- A small bracket inside the 1.5 mm aluminium skirt of a machine base. Ten join the skirt to the deck above, six hold the floor below. Yearly need: 480.
- Datum: the skirt's inner face, and its top or bottom edge.
- Deck: lies on the skirt's top edge, with M4 threads 7 mm deep, 11 mm in from the inner face.
- Floor: 1.5 mm sheet on the bottom edge, with 5 mm holes 11 mm in. It is screwed from below, where no hand reaches the inside, so these six need a captive M4 thread. Self-clinching M4 nuts are in stock: shank 5.4 mm, body 7.9 mm.
- It must become one with the skirt and join its earth.
- Load: skirt and floor, about 1.5 kg in all, and handling.

One bracket for both jobs keeps 480 pieces a year to a single program and a single bend. It is an angle of 2 mm 5052, the same alloy as the skirt, so it welds to it. Laser cutting and one press-brake bend make it.

Both legs are 18 mm and the width is 14 mm. The hole stands 11 mm from the outer face of the upright leg, to meet deck and floor.

Its diameter, 5.4 mm, does two things. In the lower cleats it takes the shank of the clinch nut. In the upper ones it passes an M4 screw with 0.7 mm of play all round, which absorbs welding scatter.

The hole has 4.3 mm of metal to both sides and to the tip. The nut's body ends 3 mm clear of the bend, so it presses in on flat sheet.

CAD program (CadQuery, mm):

```python
"""Skirt cleat."""

import cadquery as cq

SHEET = 2
CLEAT_W, CLEAT_LEG, CLEAT_BOLT = 14, 18, 11
CLINCH = {3: (4.2, 6.3, 1.5), 4: (5.4, 7.9, 2)}  # self-clinching nuts: shank, body, height

CLEAT_LINE = [(0, CLEAT_LEG), (0, 0), (CLEAT_LEG, 0)]

cleat = (
    cq.Workplane("XZ")
    .polyline([*CLEAT_LINE, (CLEAT_LEG, SHEET), (SHEET, SHEET), (SHEET, CLEAT_LEG)])
    .close()
    .extrude(CLEAT_W / 2, both=True)
)

# inside bend radius is SHEET, the outside one is larger by the sheet's thickness
cleat = cleat.edges("|Y and <X and <Z").fillet(SHEET + SHEET)
cleat = cleat.edges(cq.selectors.NearestToPointSelector((SHEET, 0, SHEET))).fillet(SHEET)

bolt_hole = (
    cq.Workplane("XY")
    .center(CLEAT_BOLT, 0)
    .circle(CLINCH[4][0] / 2)
    .extrude(SHEET)
)
cleat = cleat.cut(bolt_hole)

result = cleat
```
